- Holds one side of a plastic hood on a lifter's arm, using a screw that already holds a lower cover there.
- Datum: the axis of that M5 screw, which lies crosswise.
- The screw enters a steel post, 12.7 mm in diameter, whose end is 72 mm from the machine's middle. The lower cover's inner face is at 74.5 mm.
- The hood is 2.5 mm ABS. Its lower edge passes 11 mm above the screw and climbs rearward at 18 degrees.
- The hood's inner face leans in by 3 degrees toward the top. It reaches 74.5 mm from the middle at 31 mm above the screw.
- A 22 mm handle tube comes out 29 mm ahead of the screw and 5 mm above it.
- It carries the hood's weight and the odd knock.
- One each side: 800 a year.

The space between post and lower cover is exactly 2.5 mm, the same as the hood's sheet. So the lug is laser-cut from offcuts of white ABS sheet and needs no tool. The same plastic also bonds well to the hood.

It is a flat tongue, 24 mm wide and 42 mm high. The lower part hangs below the hood's edge and has a 5.5 mm hole for the M5 screw, 11 mm above its lower end. One screw then clamps lower cover, lug and post together.

The upper part lies behind the hood's wall and gives about 400 mm² to bond. Because the wall leans, the joint is closed at the top and opens to about 1 mm at the hood's edge; a gap-filling adhesive takes that up.

The front edge stops 12 mm from the screw, which leaves 6 mm to the handle tube. The corners are rounded to 5 mm, so they don't start cracks.

The model, in CadQuery:

```python
"""Hood lug, in side view: X to the rear, Y up. The origin is the arm's pivot, 153 mm ahead of the screw's axis and 35 mm below it."""

import cadquery as cq

FORMED_WALL = 2.5
M5_CLEAR = 5.5
SHROUD_SCREW = (153, 35)
HOOD_LUG = (141, 165, 24, 66)

x0, x1, y0, y1 = HOOD_LUG
result = (
    cq.Workplane("XY")
    .polyline([(x0, y0), (x1, y0), (x1, y1 - 4), (x0, y1)])
    .close()
    .extrude(FORMED_WALL)
    .edges("|Z")
    .fillet(5)
    .faces(">Z")
    .workplane(origin=(*SHROUD_SCREW, 0))
    .hole(M5_CLEAR)
)
```
